A 120 kg battery slides into the truck from the side and is held down at both ends by its rim. Design the piece that presses on the rim; it must come off with ordinary tools when the battery is changed.

Measure from the line of two M8 bolts, 100 mm apart, that run down through a steel block 28 mm wide and 130 mm long into the floor. The piece rests on this block. The rim's top lies 4 mm lower than the block's. Between rim and piece goes a rubber pad, 5 mm thick when free, 12 mm wide and 130 mm long, which covers 22 to 34 mm inward of the bolt line. The battery's side stands 37 mm inward, and a cover panel 22 mm outward.

Hold the battery against an upward jolt of twice its weight, shared by the two ends. That makes 120 pieces a year.

A plain bar over the block does the job: 8 mm S235, 53 x 140, laser-cut and zinc plated, with two 9 mm holes for the bolts.

Inward it reaches 34 mm, which covers the whole pad and stays 3 mm off the battery's side. Outward it reaches 19 mm, again 3 mm short of the panel. Its length covers the pad with 5 mm to spare at each end.

Because it lies flat on the block, the bolts can be pulled tight without crushing the pad. The 4 mm gap alone sets the squeeze, a fifth of the rubber's thickness.

The jolt puts about 1.2 kN on each end, 28 mm from the bolt line. Across the holes that bends the bar by 1,200 x 28 / (122 x 8² / 6) = 26 MPa, so it hardly gives.

CAD program (CadQuery, mm):

```python
"""Battery clamp."""

import cadquery as cq

SIDES = (1, -1)
CLEAR = {3: 3.4, 4: 4.5, 5: 5.5, 6: 6.6, 8: 9, 10: 11, 12: 13.5, 20: 22}  # clearance holes, ISO 273
BATTERY_HALF = 485
CLAMP_X = 522
CLAMP_PITCH = 100
CLAMP_T = 8

x0 = BATTERY_HALF + 3 - CLAMP_X

clamp = (
    cq.Workplane("XY", origin=(x0, 0, 0))
    .box(19 - x0, 140, CLAMP_T, centered=(False, True, False))
    .edges("|Z")
    .fillet(5)
    .faces(">Z")
    .workplane(origin=(0, 0, 0))
    .pushPoints([(0, s * CLAMP_PITCH / 2) for s in SIDES])
    .hole(CLEAR[8])
)

result = clamp
```
